An upright gas manifold, 31.75 mm square, 1,634 mm long and about 4.2 kg, stands beside a steel wall with a 14.2 mm gap between them. Design the bracket that holds it to the wall; two are used in each oven, 300 a year. Eight taps on a separate panel connect to the manifold, so its position from front to back must be adjustable by about 1 mm before it is fixed, or the taps would be strained. The wall has pilot holes for two 4.2 mm tapping screws, one above the other 20 mm apart, 20 mm behind the manifold's rear face. Screws are driven from the manifold's side. A separate bracket takes the pull of the gas hose.

Half of 4.2 kg is about 21 N, so the bracket is sized for stiffness and welding rather than strength. It is an angle of 1.9 mm 304 sheet, laser-cut and folded once, 40 mm high.

One leg crosses the gap behind the manifold and laps its rear face by 26 mm, enough for a weld along its edges. The weld is on the outside of the tube and needs no hole into the gas space.

The other leg runs back 32 mm along the wall, clear of the manifold, so a screwdriver reaches both screws. Its holes are slots, 4.6 mm wide with 3 mm between centres, and lie front to back. They allow 1.5 mm of movement each way: the taps set the manifold's position first, and then the screws are tightened.

The part in OpenSCAD (millimetres):

```openscad
/*
Manifold bracket.

x = 0 is the oven's middle, y = 0 the front of its base, and z = 0 the bracket's mid-height; y runs to the back.
The bracket lies on the wall at x = 796.9 and on the manifold's rear face at y = 589.1.
*/

$fn = 96;

SHEET = 1.21;
PLATE = 1.9;
CLEAR = 4.6;
RIGHT_WALL = 795;
PANEL_Y = 550;
TAP_PIPE = 22;
MANIFOLD = 31.75;
MANIFOLD_X = 827;
MANIFOLD_Y = PANEL_Y + SHEET + TAP_PIPE;
BRACKET_SCREWS = [for (z = [-10, 10]) [MANIFOLD_Y + 36, z]];
INLET_Y = MANIFOLD_Y + MANIFOLD / 2;

x = RIGHT_WALL + PLATE;
eps = 0.01;

function arc(centre, r, start, end, steps = $fn / 4) = [
    for (i = [0 : steps])
        let (a = start + (end - start) * i / steps)
        centre + r * [cos(a), sin(a)]
];

module profile() {
    bend = [x + 2 * PLATE, INLET_Y + 2 * PLATE];

    // Inside and outside of the bend
    inside = arc(bend, PLATE, 270, 180);
    outside = arc(bend, 2 * PLATE, 180, 270);

    polygon(concat(
        [[x, INLET_Y + 32]],
        outside,
        [[MANIFOLD_X + 10, INLET_Y], [MANIFOLD_X + 10, INLET_Y + PLATE]],
        inside,
        [[x + PLATE, INLET_Y + 32]]
    ));
}

module slot(length, d, h) {
    linear_extrude(h)
        hull()
            for (side = [-1, 1])
                translate([side * (length - d) / 2, 0])
                    circle(d = d);
}

module slots() {
    for (p = BRACKET_SCREWS)
        translate([x - eps, p[0], p[1]])
            rotate([90, 0, 90])
                slot(3 + CLEAR, CLEAR, PLATE + 2 * eps);
}

difference() {
    linear_extrude(40, center = true)
        profile();
    slots();
}
```
